This part holds a toy dog's hollow head and the loose collar beneath it on the trunk, and keeps the head from turning. Measured upward from the trunk's flat deck, the collar's lip fills 0 to 1.6 mm and the floor of the neck 1.6 to 3.4 mm; both have a 30.4 mm bore, and the neck's floor also has a slot at the rear, 3.2 mm wide, reaching 17.2 mm from the centre. Those heights of the floor hold at the head's seam, which runs across the middle from side to side; for draft, both faces rise from there by 0.7° to front and rear, and 19 mm from the centre the top lies at 3.64 mm. The deck is 1.8 mm thick, with a 13 mm hole in the middle for wires and three 3.6 mm holes on a radius of 10.5 mm, the first straight ahead. Inside, the neck is 46 mm wide. The whole dog, 5 N, may hang from its head; yearly need 100,000.

Head and collar are both rings on the same deck, so one flanged sleeve dropped in from inside the neck can hold both. I mould it in ABS.

The sleeve is 29.8 mm across in the 30.4 mm bores and 3.65 mm high, against 3.4 mm of lip and floor. As drawn it lands on the deck first, if barely, so the screws pull on the clamp and don't crush the neck; the 0.25 mm left over at the seam is room for the floor's rise of 0.24 mm, and under the flange's front and rear edges only about 0.01 mm of play remains. Mouldings vary by more than that, so in some dogs the flange will press on the floor there before the sleeve lands; the floor has 0.23 mm of air beneath it at those edges, and it and the flange give by the few hundredths that are missing. The flange is 38 mm across and 1.8 mm thick, and overlaps the neck's floor by almost 4 mm.

A rib at the rear, 2.8 mm wide, enters the slot and stops the head from turning. Three bosses take 2.6 x 8 tapping screws from below, over the deck's holes. They rise to 8.5 mm, so each screw has 6.2 mm of thread. The middle stays open at 13 mm for the wires.

The part in CadQuery (millimetres):

```python
"""Neck clamp. Its flange draws the head's neck and the collar down on the trunk."""

import math
import cadquery as cq

WALL = 1.8
DRAFT = 0.7
PILOT = 2.0
BOSS = 5.2
NECK_BORE = 30
COLLAR_LIP = 1.6
NECK_SCREW_CIRCLE, NECK_WAY = 10.5, 13


def slope(degrees):
    return math.tan(math.radians(degrees))


def neck_screws(z):
    return cq.Workplane("XY", origin=(0, 0, z)).polarArray(NECK_SCREW_CIRCLE, 0, 360, 3)


NECK_GRIP = COLLAR_LIP + WALL + 0.25
TOP = NECK_GRIP + WALL

# Drafted cup with its flange and the way through the neck
plug = NECK_BORE / 2 - 0.1
cavity = NECK_BORE / 2 - WALL
clamp = (
    cq.Workplane("XZ")
    .polyline([
        (NECK_WAY / 2, 0),
        (plug, 0),
        (plug + NECK_GRIP * slope(DRAFT), NECK_GRIP),
        (NECK_BORE / 2 + 4, NECK_GRIP),
        (NECK_BORE / 2 + 4, TOP),
        (cavity + (TOP - WALL) * slope(DRAFT), TOP),
        (cavity, WALL),
        (NECK_WAY / 2, WALL),
    ])
    .close()
    .revolve(360, (0, 0, 0), (0, 1, 0))
)

# Locating rib under the flange
rib_tip = COLLAR_LIP + 0.2
rib_height = NECK_GRIP - rib_tip
rib_growth = 2 * rib_height * slope(DRAFT)
rib = (
    cq.Workplane("XY", origin=(-NECK_BORE / 2 - 0.5, 0, rib_tip))
    .rect(3, 2.8)
    .workplane(offset=rib_height)
    .rect(3 + rib_growth, 2.8 + rib_growth)
    .loft(ruled=True)
)

# Screw bosses, widening towards the floor
bosses = neck_screws(1.5).circle((BOSS + 0.6) / 2 + 7 * slope(DRAFT)).extrude(7, taper=DRAFT)

# Cored holes for tapping screws, with their lead-ins
pilots = neck_screws(0).circle(PILOT / 2).extrude(9, taper=0.6)
lead_ins = neck_screws(0).circle((PILOT + 0.6) / 2).extrude(0.4, taper=45)

result = clamp.union(rib).union(bosses).cut(pilots).cut(lead_ins)
```
